A lift-up cargo door needs a grip that does not stick out over the pavement. Distances are from the door's outer face.

- Door panel: 3 mm thick and upright there, with a window 132 mm long and 30 mm high, corners of 4 mm radius. The grip is fixed in it from outside.
- Behind the panel, an inner lining leaves room to a depth of 23 mm.
- It may stand out by 3 mm at most.
- The user puts four fingers in and pulls outward and up, with up to 100 N.
- Rain that runs in must run out by itself, and none may get behind the panel.
- Used in gloves and bare-handed, in sun and frost. 40 a year.

I make it as a closed pocket, so water cannot pass the panel. A flange of 140 × 38 mm, only 1.5 mm thick, overlaps the window by 4 mm all round and is bonded there. That is 1,360 mm² of glue, so a 100 N pull loads it with 0.07 MPa on average. The fingers pull about 10 mm above its middle, which makes it 0.13 MPa at the upper edge, still little for an elastic structural adhesive that holds over 1 MPa.

The body behind is 131 × 29 mm, an easy fit in the window, and 21 mm deep, inside the 23 mm allowed. Its walls are 2.5 mm; only the floor thickens, to 4.5 mm at the back.

The mouth is 126 mm long and 19 mm high, wide enough for four fingers. The pocket behind it rises 5 mm higher than the mouth, which leaves a lip 4.5 mm thick to pull on. Square edges would press hard into bare fingers at 100 N, so the lip is rounded by 1.5 mm at front and back. At the bottom, the pocket runs straight out into the mouth, so no sill holds the rain back. On a level floor some water would still stay, and freeze in frost. So the floor is 2 mm higher at the back, running out to nothing at the mouth: a fall of nearly 6° over its 20 mm.

The undercut lip would need a moving core in a mould. Printed PA12 makes it without a tool, and paint protects it from the sun.

The model, in CadQuery:

```python
"""Door handle. A flush pull; z = 0 is the door's face, z points out of the door, and y is up on the door."""

import cadquery as cq

HANDLE = (140, 38)


def rounded(width, height, radius, depth):
    """A plate with rounded corners, from z = 0 to depth."""
    return cq.Workplane("XY").rect(width, height).extrude(depth).edges("|Z").fillet(radius)


length, height = HANDLE
part = rounded(length, height, 5, 1.5).union(rounded(length - 9, height - 9, 4, -21))

# The hollow from the side, as y and z: its floor falls by 2 to the mouth, and it leaves a lip with rounded edges for the fingers
top = height / 2 - 7
hollow = [(-top, 3), (-top, 1.5), (2 - top, -18.5), (top, -18.5), (top, -3), (top - 5, -3), (top - 5, 1.5), (top, 1.5), (top, 3)]
lip_edges = cq.selectors.BoxSelector((-1, top - 6, -4), (1, top - 4, 2))
part = part.cut(
    cq.Workplane("YZ")
    .polyline(hollow)
    .close()
    .extrude(length / 2 - 7, both=True)
    .edges("|X")
    .edges(lip_edges)
    .fillet(1.5)
)

result = part
```
